We need the cover that closes a micro servo's gear end and mounts it. Datum: output axis x = 0, motor toward +x, servo base z = 0; mm.

- Case: 23.6 x 11.7, x -5.9 to 17.7, seam z 14.4; deck to z 15.2, 0.8 inside the outline.
- Frame: face z 16.4, cut-out 24.0 x 12.1; 1.8 screws 31.8 apart on centre, or 30.8 apart and 3.5 to each side.
- Ball bearing 4 x 7 x 2 on the output shaft, z 24.1 to 26.1, 140 N.
- Gear pin 1.2, x 6.15, to z 25.3, about 75 N sideways.
- 9.9 wheels: x 0 to z 22.9, x 6.15 to z 19.0. Pinion 3.5 at x 6.15, to z 23.05.
- Shaft's stop lug: z 22.9 to 24.0, radius 4.9, 60 degrees wide about -x; stop it after 95 degrees each way, at 0.52 N m.
- Four 1.2 screws from below, 1.35 from the sides, to z 18.5.
- Horn from z 27.3.

100,000 yearly, indoors.

The cover is injection moulded in PA6-GF30 and parted at the underside of the tabs, z 16.4. Its walls draft 0.5 degrees both ways from there.

The 9.9 mm wheels fill the 11.7 mm width, so walls are 0.75 mm. A round tower follows the tall output wheel and a smaller lobe the pinion. The top ends at z 26.9, 0.4 mm under the horn.

The bearing is nominally a light press in a 6.98 mm seat, against a shoulder that is relieved to clear the inner ring. The pin ends in a blind hole beside it.

Two posts stop the lug. They begin 3.6 mm from the axis, so the bearing passes between them. At 0.52 N m the lug presses 122 N on 1.3 mm², or 94 MPa.

Tabs 2 mm thick have three 2.0 mm holes each, for both screw patterns. The middle holes leave only 0.5 mm to the tab's end. The case screws reach 4.1 mm into 1.05 mm pilots.

The part in CadQuery (millimetres):

```python
"""Top cover."""

from math import cos, hypot, radians, sin, sqrt, tan
import cadquery as cq

LENGTH, WIDTH, HEIGHT = 23.6, 11.7, 26.9
AXIS_FROM_END = 5.9
MID_X = LENGTH / 2 - AXIS_FROM_END
UPPER_SEAM = 14.4
SHOULDER = 20.6
CORNER_R, EDGE_R, SMALL_R = 0.5, 0.35, 0.2
DRAFT = 0.5
LEAD_IN = 0.15
COVER_WALL = 0.75
FLOOR = 0.8
SCREW_INSET = 1.35
POST_R = 1.25
PILOT_D = 1.05
PILOT_DEPTH = 4.7
SCREWS = [(MID_X + i * (LENGTH / 2 - SCREW_INSET), j * (WIDTH / 2 - SCREW_INSET)) for i in (-1, 1) for j in (-1, 1)]
TAB_L, TAB_W, TAB_T, TAB_Z, TAB_R = 5.6, 10.4, 2.0, 16.4, 2.0
TAB_HOLE_D, TAB_HOLE_PITCH, MIDDLE_HOLES_APART, OUTER_HOLES_APART = 2.0, 3.5, 31.8, 30.8
PAD_W, PAD_H, PAD_INSET = 10.0, 0.4, 0.8
TOWER_D, TOWER_TOP, TOWER_EDGE_R, RING_D, ROOT_BLEND = 11.6, 25.7, 0.25, 8.5, 0.3
RIB_W, RIB_H, RIB_REACH, RIB_ANGLES = 0.8, 0.5, 5.2, (90, 180, 270)
LOBE_X, LOBE_D, LOBE_TOP, LOBE_BLEND, BOSS_D, DIMPLE_D, DIMPLE_DEPTH = 6.3, 6.7, 25.0, 1.5, 3.4, 0.7, 0.15
SHAFT_HOLE_D = 4.2
CEILING = SHOULDER - FLOOR
TOWER_BORE, LOBE_BORE, SEAT_BOSS_D, PIN_BOSS_D = 10.25, 5.0, 8.5, 2.9  # the tower's bore at the seam
SEAT_RELIEF_D, SEAT_RELIEF = 5.9, 0.1  # clears the bearing's inner ring
STOP_POST_ARC = 20
COARSE = 0.3
PINION_TEETH = 9
WHEEL_TEETH = 32
PIN_X = COARSE * (PINION_TEETH + WHEEL_TEETH) / 2
FINE_W, THIRD_W, OUTPUT_W = 0.6, 1.5, 3.6  # face widths of the wheels
FIRST_Z, WHEEL_GAP, OUTPUT_GAP, PINION_OVER = 15.5, 0.4, 0.3, 0.15
SECOND_Z = FIRST_Z + FINE_W + WHEEL_GAP  # the wheels' undersides
THIRD_Z = SECOND_Z + FINE_W + WHEEL_GAP
OUTPUT_Z = THIRD_Z + THIRD_W + OUTPUT_GAP
OUTPUT_TOP = OUTPUT_Z + OUTPUT_W
THIRD_TOP = OUTPUT_TOP + PINION_OVER
END_PLAY = 0.07  # at each thrust face; with all of it taken up, at least 0.09 is left between the wheels
PRESS = 0.02
EDGE_BREAK = 0.1
PIN_D, PIN_L, PIN_Z, PIN_END_ROOM = 1.2, 12, 13.3, 0.3
STOP_AT = 95
LUG_ARC = 60
LUG_ROOM = 0.1
BEARING_D = 7
BEARING_W = 2
BEARING_Z = 24.1


def level(z, x=0.0):
    return cq.Workplane("XY", origin=(x, 0, z))


def lean(height):
    """How far a drafted wall moves in over that height."""
    return height * tan(radians(DRAFT))


def rounded_block(length, width, r, x, z0, z1, angle=DRAFT):
    """A rounded rectangle at height z0, drawn out to z1 with its walls leaning in."""
    return level(z0, x).rect(length - 2 * r, width - 2 * r).offset2D(r).extrude(z1 - z0, taper=angle)


def bore(d, x, y, mouth, end, lead_in=LEAD_IN):
    """A round hole along Z with a lead-in at its mouth."""
    return (
        cq.Workplane("XZ", origin=(x, y, mouth))
        .polyline([(0, 0), (d / 2 + lead_in, 0), (d / 2, 2 * lead_in), (d / 2, end - mouth), (0, end - mouth)])
        .close()
        .revolve(360, (0, 0, 0), (0, 1, 0))
    )


def room(wall, post_r):
    """The inside of a case part, round its four screw posts."""
    a, b = LENGTH / 2 - wall, WIDTH / 2 - wall
    p, q = LENGTH / 2 - SCREW_INSET - post_r, WIDTH / 2 - SCREW_INSET - post_r
    return (
        level(UPPER_SEAM, MID_X)
        .moveTo(a, -q)
        .lineTo(a, q)
        .lineTo(p + post_r, q)
        .tangentArcPoint((p, q + post_r), relative=False)
        .lineTo(p, b)
        .lineTo(-p, b)
        .lineTo(-p, q + post_r)
        .tangentArcPoint((-p - post_r, q), relative=False)
        .lineTo(-a, q)
        .lineTo(-a, -q)
        .lineTo(-p - post_r, -q)
        .tangentArcPoint((-p, -q - post_r), relative=False)
        .lineTo(-p, -b)
        .lineTo(p, -b)
        .lineTo(p, -q - post_r)
        .tangentArcPoint((p + post_r, -q), relative=False)
        .close()
        .extrude(CEILING - UPPER_SEAM, taper=DRAFT)
        .faces(">Z")
        .edges()
        .fillet(SMALL_R)
    )


def drum(d, z0, z1, edge_r, x=0.0, root_r=0.0):
    """A drafted round boss with a rounded top edge, and a blend at its root."""
    root, top = (x + d / 2, z0), (x + d / 2 - lean(z1 - z0), z1)
    points = [root, top, (x, z1)]
    if root_r:
        foot_x = x + d / 2 + root_r + EDGE_BREAK
        points += [(x, z0 - EDGE_BREAK), (foot_x, z0 - EDGE_BREAK), (foot_x, z0)]
    else:
        points += [(x, z0)]
    profile = cq.Sketch().polygon([*points, root])
    profile = profile.vertices(cq.selectors.NearestToPointSelector((*top, 0))).fillet(edge_r).reset()
    if root_r:
        profile = profile.vertices(cq.selectors.NearestToPointSelector((*root, 0))).fillet(root_r).reset()
    return cq.Workplane("XZ").placeSketch(profile).revolve(360, (x, 0, 0), (x, 1, 0))


def sector(inner_r, outer_r, middle, arc, z0, z1):
    """Part of a ring, arc degrees long, about the direction middle."""

    def polar(r, angle):
        return r * cos(radians(angle)), r * sin(radians(angle))

    start, end = middle - arc / 2, middle + arc / 2
    return (
        level(z0)
        .moveTo(*polar(inner_r, start))
        .lineTo(*polar(outer_r, start))
        .threePointArc(polar(outer_r, middle), polar(outer_r, end))
        .lineTo(*polar(inner_r, end))
        .threePointArc(polar(inner_r, middle), polar(inner_r, start))
        .close()
        .extrude(z1 - z0)
    )


tab_top, tower_ceiling, pin_boss_z = TAB_Z + TAB_T, TOWER_TOP - FLOOR, THIRD_TOP + END_PLAY

# Shell, drafted both ways from the underside of the tabs
cover = rounded_block(LENGTH, WIDTH, CORNER_R, MID_X, TAB_Z, SHOULDER).faces(">Z").edges().fillet(EDGE_R)
cover = cover.union(rounded_block(LENGTH, WIDTH, CORNER_R, MID_X, TAB_Z, UPPER_SEAM))

# Mounting tabs, three holes each
cover = cover.union(rounded_block(LENGTH + 2 * TAB_L, TAB_W, TAB_R, MID_X, TAB_Z, tab_top))


def at_root(edge):
    """Whether an edge of a tab's upper face is the one at its root."""
    return abs(edge.Center().x - MID_X) < LENGTH / 2 + 2 * EDGE_R


cover = cover.faces("+Z").faces("<Z").edges().filter(at_root).fillet(EDGE_R)
cover = cover.faces("+Z").faces("<Z").edges().filter(lambda edge: not at_root(edge)).fillet(SMALL_R)
holes = (
    level(tab_top, MID_X)
    .pushPoints(
        [(i * MIDDLE_HOLES_APART / 2, 0) for i in (-1, 1)]
        + [(i * OUTER_HOLES_APART / 2, j * TAB_HOLE_PITCH) for i in (-1, 1) for j in (-1, 1)]
    )
    .circle(TAB_HOLE_D / 2)
    .extrude(-TAB_T, taper=DRAFT)
)
cover = cover.cut(holes)

# Raised pad over the wheels
pad_l = LENGTH - AXIS_FROM_END - PAD_INSET
pad = rounded_block(pad_l, PAD_W, 2 * PAD_H, pad_l / 2, SHOULDER, SHOULDER + PAD_H, 45)
cover = cover.union(pad.faces(">Z").edges().fillet(EDGE_R))

# Lobe, blending into the tower
root_r, lobe_r = TOWER_D / 2 - 2 * SMALL_R, LOBE_D / 2
to_root, to_lobe = root_r + LOBE_BLEND, lobe_r + LOBE_BLEND
blend_x = (to_root**2 - to_lobe**2 + LOBE_X**2) / (2 * LOBE_X)
blend_y = sqrt(to_root**2 - blend_x**2)
ax, ay = blend_x * root_r / to_root, blend_y * root_r / to_root
bx, by = LOBE_X + (blend_x - LOBE_X) * lobe_r / to_lobe, blend_y * lobe_r / to_lobe
lobe = (
    level(SHOULDER)
    .moveTo(ax, ay)
    .threePointArc((-root_r, 0), (ax, -ay))
    .tangentArcPoint((bx, -by), relative=False)
    .threePointArc((LOBE_X + lobe_r, 0), (bx, by))
    .tangentArcPoint((ax, ay), relative=False)
    .close()
    .extrude(LOBE_TOP - SHOULDER, taper=DRAFT)
)
cover = cover.union(lobe.faces(">Z").edges().fillet(EDGE_R))

# Tower, bearing ring and pin boss
cover = cover.union(drum(TOWER_D, CEILING, TOWER_TOP, TOWER_EDGE_R))
cover = cover.union(drum(RING_D, TOWER_TOP, HEIGHT, EDGE_R, root_r=ROOT_BLEND))
cover = cover.union(drum(BOSS_D, LOBE_TOP, HEIGHT, EDGE_R, LOBE_X, ROOT_BLEND))
cover = cover.cut(
    cq.Workplane(obj=cq.Solid.makeCone(DIMPLE_D / 4, DIMPLE_D / 2, DIMPLE_DEPTH, cq.Vector(LOBE_X, 0, HEIGHT - DIMPLE_DEPTH)))
)

# Three ribs against the ring
rib = rounded_block(2 * RIB_W, RIB_W, SMALL_R, RIB_REACH - RIB_W, TOWER_TOP, TOWER_TOP + RIB_H, 10)
for angle in RIB_ANGLES:
    cover = cover.union(rib.rotate((0, 0, 0), (0, 0, 1), angle))

# Gear room; the tower's bore runs down to the seam, so that the output wheel has a clear way in
cover = cover.cut(room(COVER_WALL, POST_R))
cover = cover.cut(drum(TOWER_BORE, UPPER_SEAM, tower_ceiling, SMALL_R))
cover = cover.cut(drum(LOBE_BORE, CEILING, LOBE_TOP - FLOOR, SMALL_R, LOBE_X))

# Bosses for the bearing and the gear pin
cover = cover.union(level(tower_ceiling).circle(SEAT_BOSS_D / 2).extrude(BEARING_Z - tower_ceiling, taper=DRAFT))
cover = cover.union(level(tower_ceiling, PIN_X).circle(PIN_BOSS_D / 2).extrude(pin_boss_z - tower_ceiling, taper=DRAFT))

# Two posts that end the stop lug's travel; the bearing passes between them
for side in (1, -1):
    middle = side * (180 - STOP_AT - LUG_ARC / 2 - STOP_POST_ARC / 2)
    cover = cover.union(
        sector(BEARING_D / 2 + EDGE_BREAK, TOWER_BORE / 2 + EDGE_BREAK, middle, STOP_POST_ARC, OUTPUT_TOP + LUG_ROOM, tower_ceiling)
    )

# Bearing seat, shaft hole, pin hole and screw pilots
seat_r, seat_top = (BEARING_D - PRESS) / 2, BEARING_Z + BEARING_W
seat = (
    cq.Workplane("XZ")
    .polyline(
        [
            (0, BEARING_Z),
            (BEARING_D / 2 + EDGE_BREAK, BEARING_Z),
            (seat_r, BEARING_Z + EDGE_R),
            (seat_r, seat_top),
            (SEAT_RELIEF_D / 2, seat_top),
            (SEAT_RELIEF_D / 2, seat_top + SEAT_RELIEF),
            (SHAFT_HOLE_D / 2, seat_top + SEAT_RELIEF),
            (SHAFT_HOLE_D / 2, HEIGHT),
            (0, HEIGHT),
        ]
    )
    .close()
    .revolve(360, (0, 0, 0), (0, 1, 0))
)
cover = cover.cut(seat)
cover = cover.cut(bore(PIN_D, PIN_X, 0, pin_boss_z, PIN_Z + PIN_L + PIN_END_ROOM))
for x, y in SCREWS:
    cover = cover.cut(bore(PILOT_D, x, y, UPPER_SEAM, UPPER_SEAM + PILOT_DEPTH))

result = cover
```
